The robot's cables rise through the middle of its turning joint, which is full of oil. This part keeps the two apart. It stands still in the base while the column turns round it. Heights are from the underside of the base's roof.

- Base: a bore of 100 mm, from 0 to 26, must hold the part and keep oil in.
- Reducer: it surrounds the part with a fixed bore of 104 mm and, higher up, a turning input of 106 mm.
- Column: a 100 mm lip seal runs on the part between 228 and 240, at up to 120°/s and ±185°.
- The column's deck is at 259 and gets hosed. A cable bracket crosses at 278.
- Inside: a cable bundle of 54 mm that twists with the joint.
- 500 a year.

The seal and the base bore both ask for 100 mm, so one plain diameter does both jobs. I turn it from C45 tube and grind the outside to 100.04 mm. The lip moves at only 0.1 m/s, so the steel needs no hardening. But bare C45 would rust here: hose water stays on top of the seal, in the gap of just under 3 mm between the sleeve and the deck, and a rusty track wears the lip out. So the ground sleeve gets 0.025 mm of electroless nickel all over.

With the nickel, the outside is 100.09 mm. The 0.09 of interference holds the sleeve in the base and closes the joint to oil without a flange or an O-ring. It leaves just under 2 mm to the reducer's fixed bore and just under 3 mm to the turning input.

The bore is 88 mm, which gives the bundle 17 mm all round to shift as it twists. The wall is then 6 mm, stiff enough to be pressed in and to stay round under the lip.

The sleeve is 274 mm long. Its top stands 15 mm above the deck, so that water lying there doesn't run down onto the cables, and 4 mm under the bracket. A chamfer of 1.5 mm at the foot starts the press. The same chamfer at the top would be too small and too steep for the seal. The sleeve enters from the oil side, against the lip, and its end would be 97.1 mm across at 45°; for a 100 mm shaft it should be 94.5 mm at most and rise at 15 to 30°. Otherwise the lip can fold over and leak. So the top has an outer chamfer 2.8 mm deep on the radius and 5 mm long, which starts at 94.5 mm and rises at 29°. Its edges are rounded to 1 mm, so that they don't cut the lip.

CAD program (build123d, mm):

```python
"""Cable sleeve. z = 0 is the floor under the base; the underside of the base's roof is at z = 196."""

import math
from build123d import *

X, Y, Z = Vector(1, 0, 0), Vector(0, 1, 0), Vector(0, 0, 1)
STOCK = 2
LEAD_IN = 0.5  # chamfer on seats and shaft ends
SEAL_LEAD = 1.2  # on the radius, at 30 degrees, where an O-ring enters a bore
PRESS = 0.03  # interference of a press fit, on the diameter
O_GROOVE = {2: (1.6, 2.8), 3: (2.4, 4.15)}  # by cord: depth and width, for a squeeze of a fifth
KEY_DEPTH = {4: (4, 2.5, 1.8), 5: (5, 3, 2.3), 6: (6, 3.5, 2.8), 10: (8, 5, 3.3)}  # DIN 6885 by width: height, depth in shaft, in hub


def facing(at, z, x=None):
    """A place whose z points along z."""
    z = Vector(z).normalized()
    return Location(Plane(Vector(at), x_dir=x or (Y if abs(z.X) > 0.9 else X - z * z.X), z_dir=z))


def polar(r, angle):
    return r * math.cos(math.radians(angle)), r * math.sin(math.radians(angle))


def evenly(count, start=0):
    return tuple(start + 360 * k / count for k in range(count))


def rod(r, a, b):
    a, b = Vector(a), Vector(b)
    return Solid.make_cylinder(r, (b - a).length, Plane(facing(a, b - a)))


def block(x0, x1, y0, y1, z0, z1):
    return Solid.make_box(x1 - x0, y1 - y0, z1 - z0, Plane((x0, y0, z0)))


def outline(corners, place=Location()):
    """A closed outline through corners (u, v) or (u, v, radius), in the x-y plane of a place."""
    points, spans = [Vector(c[0], c[1]) for c in corners], []
    for k, p in enumerate(points):
        r = corners[k][2] if len(corners[k]) > 2 else 0
        a, b = (points[k - 1] - p).normalized(), (points[(k + 1) % len(points)] - p).normalized()
        half = math.radians(a.get_angle(b)) / 2
        spans.append((p + a * (r / math.tan(half)), p + (a + b).normalized() * (r / math.sin(half) - r), p + b * (r / math.tan(half))) if r else (p,))
    edges = []
    for span, following in zip(spans, spans[1:] + spans[:1]):
        edges += [Edge.make_three_point_arc(*span)] if len(span) > 1 else []
        edges += [Edge.make_line(span[-1], following[0])] if (span[-1] - following[0]).length > 1e-6 else []
    return Wire(edges).moved(place)


def rectangle(u0, u1, v0, v1, r=0):
    return [(u0, v0, r), (u1, v0, r), (u1, v1, r), (u0, v1, r)]


def prism(corners, place, high):
    return Solid.extrude(Face(outline(corners, place)), Plane(place).z_dir * high)


def spun(corners, place=Location()):
    """The solid of a half section (r, z), turned about the z of a place."""
    return Solid.revolve(Face(outline(corners, place * Rot(90, 0, 0))), 360, Axis(place.position, Plane(place).z_dir))


def oblong(at, axis, d, high, span=None):
    if not span:
        return rod(d / 2, at, Vector(at) + axis * high)
    half = Vector(span).length / 2 + d / 2
    return prism(rectangle(-half, half, -d / 2, d / 2, d / 2), facing(at, axis, Vector(span).normalized()), high)


def lead_in(kind):
    """How wide and how deep the chamfer of a seat is."""
    return (SEAL_LEAD, SEAL_LEAD * math.sqrt(3)) if kind == "seal" else (LEAD_IN, LEAD_IN)


def milled(seats):
    cuts = []
    for s in seats:
        r, top, (wide, deep) = s.d / 2, s.high + STOCK + 1, lead_in(s.kind)
        mouth = [(0, 0), (r, 0), (r, s.high - deep), (r + wide, s.high), (r + wide, top), (0, top)]
        cuts.append(spun(mouth, facing(s.at, s.axis)) if s.kind in ("fit", "seal") else oblong(s.at, s.axis, s.d, top, s.span))
    return cuts


def tap_drill(hole):
    return round(hole.d - hole.pitch + 0.01, 1) if hole.d <= 13 else round((hole.d - hole.pitch) * 4) / 4


def drilled(holes):
    cuts = []
    for h in holes:
        r, core, end = h.d / 2, tap_drill(h) / 2, h.depth + 3 * h.pitch
        section = [(0, -0.1), (r, -0.1), (r, h.depth), (core, h.depth), (core, end), (0, end + 0.6 * core)] if h.pitch else [(0, -0.1), (r, -0.1), (r, end), (0, end + 0.6 * r)]
        cuts.append(spun(section, facing(h.at, h.along)))
    return cuts


def tooth_gaps(gear):
    """The room round involute teeth (20 degrees), one of them on +x."""
    m, z = gear.module, gear.teeth
    pitch, base, tip, root = m * z / 2, m * z / 2 * math.cos(math.radians(20)), m * (z / 2 + 1), m * (z / 2 - 1.25)
    involute = lambda r: math.sqrt(max((r / base) ** 2 - 1, 0)) - math.acos(min(base / r, 1))
    half = lambda r: math.degrees((math.pi * m / 2 - backlash(gear)) / (2 * pitch) + involute(pitch) - involute(r))
    low, edges = max(base, root), []
    for a in evenly(z):
        at = lambda r, way, a=a: Vector(*polar(r, a + way * half(r)), gear.start)
        edges += [Edge.make_three_point_arc(at(low, way), at((low + tip) / 2, way), at(tip, way)) for way in (-1, 1)]
        edges += [Edge.make_line(at(root, way), at(low, way)) for way in (-1, 1) if low > root]
        edges += [Edge.make_line(at(tip, -1), at(tip, 1)), Edge.make_line(at(root, 1), at(root, -1, a + 360 / z))]
    rim = Wire.make_circle(tip + 1, Plane.XY.offset(gear.start))
    return Solid.extrude(Face(rim, [Wire(edges)]), Z * (gear.end - gear.start))


def backlash(gear):
    return round(0.02 * gear.module, 2)


def keyway(d, width, z0, z1):
    return block(0, d / 2 + KEY_DEPTH[width][2], -width / 2, width / 2, z0, z1)


def broken(corners, size=LEAD_IN):
    """A half section in which the corners marked with a third number are chamfered."""
    out = []
    for k, c in enumerate(corners):
        p = Vector(c[0], c[1])
        near = [p + (Vector(q[0], q[1]) - p).normalized() * size for q in (corners[k - 1], corners[(k + 1) % len(corners)])]
        out += [(round(q.X, 3), round(q.Y, 3)) for q in near] if len(c) > 2 else [c]
    return out


def groove_of(c):
    """The half section of an O-ring's groove."""
    (deep, wide), middle = O_GROOVE[c.cord], (c.bore + c.cord) / 2
    if c.way:
        return ring(middle - wide / 2, middle + wide / 2, c.z - deep / 2, c.z + deep / 2)
    rim = (c.bore - 1) / 2 + c.cord
    return ring(rim - deep, rim, c.z - wide / 2, c.z + wide / 2)


def ring(r0, r1, z0, z1):
    return [(r0, z0), (r1, z0), (r1, z1), (r0, z1)]


BASE_ROOF = 196
SLEEVE_D, SLEEVE_BORE, SLEEVE_TOP = 100, 88, 470
SLEEVE_R = (SLEEVE_D + 3 * PRESS) / 2  # over 0.025 of electroless nickel: the steel is ground to 100.04 across
LIP_LEAD = [(SLEEVE_R, SLEEVE_TOP - 5), (SLEEVE_R - 2.8, SLEEVE_TOP)]  # leads the sleeve into the column's lip seal
SLEEVE_PROFILE = broken([(SLEEVE_BORE / 2, BASE_ROOF, 1), (SLEEVE_R, BASE_ROOF, 1), *LIP_LEAD, (SLEEVE_BORE / 2, SLEEVE_TOP, 1)], 1.5)
profile = [(*c, 1) if c in LIP_LEAD else c for c in SLEEVE_PROFILE]  # the lead's edges are rounded to 1
seats = ()
holes = ()
gear = None
slot = None
cord = None

with BuildPart() as piece:
    add(spun(profile))
    if gear:
        add(tooth_gaps(gear), mode=Mode.SUBTRACT)
    if slot:
        add(keyway(*slot), mode=Mode.SUBTRACT)
    if cord:
        add(spun(groove_of(cord)), mode=Mode.SUBTRACT)
    if seats:
        add(milled(seats), mode=Mode.SUBTRACT)
    if holes:
        add(drilled(holes), mode=Mode.SUBTRACT)

result = piece.part
```
